A hub motor needs a wheel that fits over it and carries a soft tyre; 5,000 a year, from a mould without slides. Heights are from the motor's rear face. The motor is 34.5 mm across. Its front is flat at 15 mm out to 21.6 mm diameter, then slopes back to 12.4 mm at the edge, with a central pilot 9 mm across and 2.5 mm high. Four M2.5 screws on a 16 mm circle hold the wheel through knurled metal bushes, 4.04 mm across and 2.5 mm long under a 6 mm flange. The tyre's middle lies at 10.5 mm. Its channel is 11 mm wide and 49.5 mm across unstretched, its lips open to 45.5 mm, and eight lugs of 3 mm radius stand 1.2 mm into the channel. Expect 0.075 N m, 50 N sideways at the rim, a 150 N kerb, and a motor running some 35 K warm.

The tyre must sit round the motor, not in front of it, so the web is dished: flat at the hub, then curving back to the middle of the rim. I mould it in ABS in two plates that part at the rim's middle, with 1 degree of draft both ways.

The hub is 2.5 mm thick to match the bushes, whose 4 mm holes give them a 0.04 mm press. A 9.15 mm centre hole finds the pilot. The web is up to 3.3 mm thick, with eight 9.2 mm windows that lighten it and let air reach the motor. They widen toward the motor so that they release from the mould. Spokes of about 3 mm remain, and these need testing under the sideways pull.

The rim is 50.6 mm across and 11 mm wide, which stretches the tyre by 2%. Eight flutes, 1.2 mm deep, take its lugs and leave about 1.5 mm of rim. They are drafted from the parting plane too.

CAD program (CadQuery, mm):

```python
"""Wheel."""

import math
import cadquery as cq

LEAD_IN = 0.3
TYRE_MID = 10.5
MOTOR_L = 15
RIM_BORE_D, RIM_D, RIM_W, RIM_EDGE = 45, 50.6, 11, 0.6
FLUTE_TURN, FLUTE_R, FLUTE_DEPTH = 12, 3, 1.2  # a flute beside each spoke keys the tyre, whose grip fades at top speed
DRAFT = 1
WEB_T, HUB_T, WEB_ROOT, HUB_BLEND = 3.3, 2.5, 1, 8  # the web thins to its hub; blends at rim and hub
WEB_FLAT_R, WEB_KNEE, WEB_FOOT_Z = 11, (17.4, 12.6), 8.3  # the dished web's inner face
WINDOW_COUNT = 8
WINDOW_D = 9.2
WINDOW_PCD = 32.5
HUB_PCD, HUB_COUNT, HUB_HOLE_D = 16, 4, 4  # wheel screws
PILOT_D = 9
PILOT_PLAY = 0.15
PILOT_LEAD_IN = 0.5


def flutes(d=RIM_D):
    """What is scooped from the rim and filled by the tyre's lugs, drafted both ways from the middle plane."""
    half = RIM_W / 2
    end_r = FLUTE_R + math.tan(math.radians(DRAFT)) * half
    scoop = (
        cq.Workplane("XZ")
        .polyline([(0, -half), (end_r, -half), (FLUTE_R, 0), (end_r, half), (0, half)])
        .close()
        .revolve(360, (0, 0, 0), (0, 1, 0))
        .val()
    )
    return (
        cq.Workplane("XY", origin=(0, 0, TYRE_MID))
        .polarArray(d / 2 - FLUTE_DEPTH + FLUTE_R, FLUTE_TURN, 360, WINDOW_COUNT)
        .eachpoint(lambda loc: scoop.moved(loc), True)
    )


def web_section():
    """Half section of the web: a flat hub, dished back to the middle of the rim."""
    flat, foot = (WEB_FLAT_R, MOTOR_L), (RIM_BORE_D / 2, WEB_FOOT_Z)
    dish = cq.Edge.makeThreePointArc(cq.Vector(*flat), cq.Vector(*WEB_KNEE), cq.Vector(*foot))
    center, radius = dish.arcCenter(), dish.radius() + WEB_T
    top = MOTOR_L + HUB_T
    seat = (PILOT_D + PILOT_PLAY) / 2

    def crown(x):
        """The point of the web's outer face at that radius."""
        return (x, center.y + math.sqrt(radius**2 - (x - center.x) ** 2))

    hub_edge = center.x + math.sqrt(radius**2 - (top - center.y) ** 2)
    return (
        cq.Workplane("XY")
        .moveTo(seat, MOTOR_L + PILOT_LEAD_IN)
        .lineTo(seat + PILOT_LEAD_IN, MOTOR_L)
        .lineTo(*flat)
        .threePointArc(WEB_KNEE, foot)
        .lineTo(foot[0] + 1, foot[1])
        .lineTo(*crown(foot[0] + 1))
        .threePointArc(crown(WEB_KNEE[0]), (hub_edge, top))
        .lineTo(seat, top)
        .close()
        .val()
    )


def wheel_section():
    lean = math.tan(math.radians(DRAFT)) * RIM_W / 2
    bore, rim = RIM_BORE_D / 2 - lean / 2, RIM_D / 2
    low, high = TYRE_MID - RIM_W / 2, TYRE_MID + RIM_W / 2
    top = MOTOR_L + HUB_T
    web_roots = cq.selectors.BoxSelector((bore, low, -1), (bore + 0.9 * lean, high, 1))
    hub_edge = cq.selectors.BoxSelector((WEB_FLAT_R, top - 0.01, -1), (bore, top + 0.01, 1))
    return (
        cq.Sketch()
        .polygon([
            (bore, TYRE_MID),
            (bore + lean, low),
            (rim - lean, low),
            (rim, TYRE_MID),
            (rim - lean, high),
            (bore + lean, high),
            (bore, TYRE_MID),
        ])
        .vertices(">>X[-2]")
        .fillet(RIM_EDGE)
        .reset()
        .face(web_section())
        .clean()
        .vertices(web_roots)
        .fillet(WEB_ROOT)
        .reset()
        .vertices(hub_edge)
        .fillet(HUB_BLEND)
        .reset()
        .vertices(cq.selectors.NearestToPointSelector((WEB_FLAT_R, MOTOR_L, 0)))
        .fillet(WEB_ROOT)
        .reset()
    )


def windows():
    """The windows widen toward the motor."""
    lean = math.tan(math.radians(DRAFT))
    window = cq.Solid.makeCone(
        WINDOW_D / 2 + lean * RIM_W, WINDOW_D / 2 - lean * RIM_W, 2 * RIM_W, cq.Vector(0, 0, -RIM_W)
    )
    return (
        cq.Workplane("XY", origin=(0, 0, MOTOR_L))
        .polarArray(WINDOW_PCD / 2, 180 / WINDOW_COUNT, 360, WINDOW_COUNT)
        .eachpoint(lambda loc: window.moved(loc), True)
    )


wheel = (
    cq.Workplane("XZ")
    .placeSketch(wheel_section())
    .revolve(360, (0, 0, 0), (0, 1, 0))
    .cut(flutes())
    .cut(windows())
)

# the bushes' holes have chamfered mouths
result = (
    wheel.copyWorkplane(cq.Workplane("XY", origin=(0, 0, MOTOR_L + HUB_T)))
    .polarArray(HUB_PCD / 2, 0, 360, HUB_COUNT)
    .cskHole(HUB_HOLE_D, HUB_HOLE_D + 2 * LEAD_IN, 90)
)
```
